In a wet car door, this plate ties a window regulator to the door panel; x and y run from the lift arm's pivot, and z toward the cabin, with the panel at 13 mm. It carries an 18 mm pivot journal; M6 panel studs at (124.5, 73) and (173, -38); a rail, back at z = 8, on an M6 stud with 3 mm nut at (-80.6, -31.9), whose 10 mm tongue 32.5 mm nearer the pivot must stop after 3.3° each way; a gearmotor, feet at z = 4.8, with 22 mm spigot at (119.2, 0) and M5 screws at (119.2, 40.5), (147.2, -24) and (138.2, -32); and a spring tail, 2 x 12 mm, along x to 49.5 from z = 4.3. The lift arm turns at z = -3.6, a stall puts 2.7 kN on the pivot, the spring pulls 165 N toward -y, and 100,000 are needed a year.

The neighbours sit at many levels, so I draw one tray from 2 mm DC01 instead of welding brackets together. Its floor lies at z = 0, the motor deck at 2.8, the rim at 8 for the rail, and two ears at 11, whose front faces meet the panel at 13.

A seat sunk to -3.5 faces the arm. From it a collar is drawn up to 2.5, with an 18.2 mm bore. Its root radius leaves 3 mm of straight bore: 2,700 N / (18 x 3 mm) = 50 MPa, which grease can serve without a bush.

The spring's hook is a 19 mm wide tab, cut free and wiped up from the floor. The pull runs along its width, so it is loaded edgewise, and a lip keeps the tail down. Two half dimples at a slot stop the rail's tongue. Beads 1 mm high stiffen floor and rim. The window corners under the spring have 4.5 mm radii to ease the stress there. Holes are pierced after drawing, and zinc plating follows the welding.

CAD program (CadQuery, mm):

```python
"""Base plate."""

from math import atan, cos, degrees, radians, sin, tan
import cadquery as cq

RAIL_ANGLE, RAIL_OFF = 18.3, 5  # the rail's line passes this far beside the pivot
PLAY = 0.15
JOURNAL_D = 18
SPRING_T = 2
SPRING_W = 12
SPRING_Z = 4.3
SPRING_TOP = SPRING_Z + SPRING_W
PLATE_T, BEAD_H, BEAD_R = 2, 1, 1  # thickness, and the inside radius of beads, seat and collar
BOSS_Z, DECK_Z, WAIST_Z, RIM_Z = -3.5, 2.8, 6, 8  # levels of its rear face
NUT_H = 3
SEAT_Z = RIM_Z + PLATE_T + NUT_H  # the door panel lies here on both ears and on the nut of the rail's stud, and is dished clear of spring and motor
EAR_Z = SEAT_Z - PLATE_T
PLATE_EDGE = [(-104.5, -44, 13), (20, -46.5, 200), (183, -46.5, 7), (183, -14, 1.5), (172, -13, 3), (168, -16.5, 1.5),
              (144, 8, 8), (144, 55.5, 8), (125.5, 87, 9.5), (103, 65, 40), (58, 41, 60), (14, 41, 100), (-32, 43, 38)]
TRAY = [(-31.5, -31.5, 31), (91, -31.5, 8), (102, -41, 8), (138, -41, 8), (154, -27.5, 10), (159, -19.5, 12), (230, 45, 3),
        (230, 55, 3), (103.5, 55, 6), (76, 31.5, 8), (-31.5, 31.5, 31)]
DECK = [(84, -90, 3), (230, -90, 3), (230, 90, 3), (112, 90, 3), (112, 32, 6), (87, 20, 30), (87, -14, 8), (84, -19, 6)]
UPPER_RIM = [(14, RIM_Z), (24, WAIST_Z), (101, WAIST_Z), (110, EAR_Z)]  # x, level
LOWER_RIM = [(-10, RIM_Z), (20, WAIST_Z), (156, WAIST_Z), (166, EAR_Z)]
BOSS_R, BEARING_R, BEARING_TOP = 14.5, JOURNAL_D / 2 + 0.1, 2.5  # the pivot's seat, and the collar that is drawn up from it
FLOOR_BEADS = [(34.5, 0, 90, 30), (31.5, 45, 45, 16), (31.5, -45, -45, 16), (24, 135, 135, 6), (24, -135, -135, 6)]  # radius, angle, direction, length
RIM_BEADS = [(45, 180, 180, 11), (48.5, 225, 225, 16)]
EAR_STUDS = [(124.5, 73), (173, -38)]
STUD_HOLE = 6.2
SIGHT_HOLES = [(67, 0, 7.5), (-61, -24.5, 7.5)]
HOOK_X, HOOK_W, HOOK_TOP = 39.5, 19, 19
HOOK_EDGE = [(-HOOK_W / 2, -1, 0), (HOOK_W / 2, -1, 0), (HOOK_W / 2, SPRING_Z, 0), (6, HOOK_TOP, 1.5), (-6, HOOK_TOP, 1.5), (-HOOK_W / 2, SPRING_Z, 0)]
HOOK_SLOT = [(-SPRING_T / 2, SPRING_Z - PLAY), (3, SPRING_Z - PLAY), (3, HOOK_TOP + 1), (0.4, HOOK_TOP + 1),
             (0.4, SPRING_TOP + 0.3), (-SPRING_T / 2, SPRING_TOP + 0.3)]  # the spring presses its tail under a lip
WINDOW, HOOK_WINDOW = (25, 9, 29.5), (HOOK_X + 10, 23, 23)  # x, length, width
WINDOW_R, RELIEF_R = 2, 4.5  # the two corners beside the pivot, under the spring, are rounder
STOP_X, STOP_SLOT, STOP_H = -54, (6.5, 14), 1.4  # the slot cuts two dimples in half, and the tongue swings between them
CORNER_STUD = -86.5
RAIL_SET = degrees(atan(RAIL_OFF / -CORNER_STUD))  # turned so far on its corner stud, the rail points at the pivot and the glass runs level
MODULE = 1.6
SECTOR_Z = 139
PINION_Z = 10
MOTOR_X = MODULE * (SECTOR_Z + PINION_Z) / 2
FOOT_Z = DECK_Z + PLATE_T
SCREWS = [(0, 40.5), (28, -24), (19, -32)]  # all lie outside the sector's sweep, so the motor comes off wherever it has stopped
SPIGOT_D = 22
PLATE_BLOCK = (-115, 205, 140)
ON_RAIL = cq.Location((0, 0, 0), (0, 0, 1), RAIL_ANGLE) * cq.Location((0, -RAIL_OFF, 0))
ON_STOPS = (ON_RAIL * cq.Location((CORNER_STUD, 0, 0)) * cq.Location((0, 0, 0), (0, 0, 1), RAIL_SET)
            * cq.Location((STOP_X - CORNER_STUD, 0, 0)))


def polar(r, angle):
    return r * cos(radians(angle)), r * sin(radians(angle))


def xy(place):
    return place.toTuple()[0][:2]


def mirrored(side):
    return [*side, *((x, -y, r) for x, y, r in reversed(side))]


def rounded(corners):
    outline = cq.Wire.makePolygon([cq.Vector(x, y, 0) for x, y, _ in corners], close=True)
    face = cq.Face.makeFromWires(outline)
    for x, y, r in corners:
        if r:
            corner = min(face.Vertices(), key=lambda v: (v.Center() - cq.Vector(x, y, 0)).Length)
            face = face.fillet2D(r, [corner])
    return face.outerWire()


def drawn(outline, plane="XY"):
    """A workplane with the outline on it, ready to extrude."""
    sheet = cq.Workplane(plane)
    return sheet.newObject([outline.moved(cq.Location(sheet.plane))]).toPending()


def disc(radius):
    return cq.Wire.makeCircle(radius, cq.Vector(0, 0, 0), cq.Vector(0, 0, 1))


def block(x0, x1, width, top):
    return cq.Workplane("XY", origin=(x0, -width / 2, -30)).box(x1 - x0, width, top + 30, centered=False)


def emboss(flat, z, height, slope, skin=0):
    """Brings the outline flat to level z. Its walls run over height (negative if it is sunk) at slope."""
    way, run = (1 if height > 0 else -1), abs(height) / tan(radians(slope))
    foot = flat.offset2D(run - way * skin * tan(radians(slope / 2)))[0]
    body = drawn(foot).extrude(abs(height), taper=90 - slope)
    if height < 0:
        body = body.mirror("XY")
    return body.translate((0, 0, z - skin - height))


def blend(body, t, skin, radius):
    """Rounds the creases of a tool face, so that a sheet of thickness t bends to that inside radius."""
    for hollow, r in ((True, radius + skin), (False, radius + t - skin)):
        part = body.solids().val()
        box = part.BoundingBox()

        def is_crease(edge):
            p = edge.positionAt(0.5)
            if min(p.x - box.xmin, box.xmax - p.x, p.y - box.ymin, box.ymax - p.y) <= 0.01:
                return False
            normals = [f.normalAt(p).normalized() for f in edge.ancestors(part, "Face").Faces()]
            crease = normals[0] - normals[-1]
            return crease.Length > 0.05 and part.isInside(p + crease.normalized() * 0.05) == hollow

        body = body.edges().filter(is_crease).fillet(r).clean()
    return body


def rim_side(levels, width, skin):
    """One side of the plate's rim, with its ramps."""
    above = rounded([(-150, RIM_Z + PLATE_T, 0), *((x, z + PLATE_T, 5) for x, z in levels), (240, SEAT_Z, 0), (240, 50, 0), (-150, 50, 0)])
    if skin:
        above = above.offset2D(skin)[0]
    x0, x1, _ = PLATE_BLOCK
    side = cq.Workplane("XZ", origin=((x0 + x1) / 2, 0, 0)).rect(x1 - x0, 60).extrude(-width)
    return side.cut(drawn(above, "XZ").extrude(200, both=True))


def plate_form(skin):
    floor = (  # with the motor's deck
        block(*PLATE_BLOCK, PLATE_T - skin)
        .union(emboss(rounded(DECK), FOOT_Z, DECK_Z + 1, 45, skin))
        .intersect(block(*PLATE_BLOCK, 30))
    )
    floor = blend(floor, PLATE_T, skin, 2)
    form = (
        rim_side(UPPER_RIM, 105, skin)
        .union(rim_side(LOWER_RIM, -PLATE_BLOCK[2] / 2, skin))
        .cut(emboss(rounded(TRAY), PLATE_T - 0.5, -14, 70, skin))
        .union(floor)
    )
    form = blend(form, PLATE_T, skin, PLATE_T)
    form = form.cut(emboss(disc(BOSS_R), BOSS_Z + PLATE_T, BOSS_Z - 0.5, 55, skin))
    for side in (-1, 1):
        x, y = xy(ON_STOPS * cq.Location((0, side * STOP_SLOT[1] / 2, 0)))
        form = form.cut(emboss(disc(0.8), RIM_Z + PLATE_T - STOP_H, -STOP_H - 0.2, 45, skin).translate((x, y, 0)))
    for beads, level in ((FLOOR_BEADS, PLATE_T), (RIM_BEADS, RIM_Z + PLATE_T)):
        for r, angle, way, length in beads:
            oblong = cq.Workplane("XY").slot2D(length, 2).val()
            bead = emboss(oblong, level + BEAD_H, BEAD_H + 0.2, 35, skin)
            form = form.union(bead.rotate((0, 0, 0), (0, 0, 1), way).translate((*polar(r, angle), 0)))
    form = blend(form, PLATE_T, skin, BEAD_R)

    collar_r, seat = BEARING_R + PLATE_T - skin, BOSS_Z + PLATE_T - skin
    form = form.union(cq.Workplane("XY", origin=(0, 0, BEARING_TOP)).circle(collar_r).extrude(-10))
    reach = collar_r + 0.1
    collar_foot = cq.selectors.BoxSelector((-reach, -reach, seat - 0.1), (reach, reach, seat + 0.1), boundingbox=True)
    return form.edges(collar_foot).fillet(BEAD_R + skin).clean()


def hook_tab():
    """The tab that is bent up out of the plate's window for the spring."""
    t, far = PLATE_T, HOOK_X + 2 * PLATE_T
    section = rounded([(HOOK_X - 2, 0, 0), (far, 0, 2 * t), (far, HOOK_TOP, 0), (far - t, HOOK_TOP, 0), (far - t, t, t), (HOOK_X - 2, t, 0)])
    return (
        drawn(section, "XZ").extrude(HOOK_W, both=True)
        .intersect(drawn(rounded(HOOK_EDGE), "YZ").extrude(2 * HOOK_X))
    )


def window(x, length, width, near_r=WINDOW_R):
    outline = rounded(mirrored([(x + length / 2, width / 2, WINDOW_R), (x - length / 2, width / 2, near_r)]))
    return drawn(outline).extrude(30, both=True)


PLATE_PIERCED = [(MOTOR_X, 0, SPIGOT_D + 0.2), (*xy(ON_RAIL * cq.Location((CORNER_STUD, 0, 0))), 6.6), *SIGHT_HOLES,
                 *((x, y, STUD_HOLE) for x, y in EAR_STUDS), *((MOTOR_X + x, y, 5.8) for x, y in SCREWS)]

plate = (
    drawn(rounded(PLATE_EDGE)).extrude(25, both=True)
    .intersect(plate_form(0))
    .cut(plate_form(PLATE_T))
)
for x, y, d in PLATE_PIERCED:
    plate = plate.cut(cq.Workplane("XY", origin=(x, y, 0)).circle(d / 2).extrude(30, both=True))

stop_slot = cq.Workplane(cq.Plane(ON_STOPS)).box(*STOP_SLOT, 60).edges("|Z").fillet(0.8)
hook_slot = cq.Workplane("YZ", origin=(HOOK_X, 0, 0)).polyline(HOOK_SLOT).close().extrude(3 * PLATE_T)
plate = (
    plate.cut(window(*WINDOW, RELIEF_R))
    .cut(stop_slot)
    .cut(window(*HOOK_WINDOW))
    .union(hook_tab())
    .cut(hook_slot)
)

result = plate
```
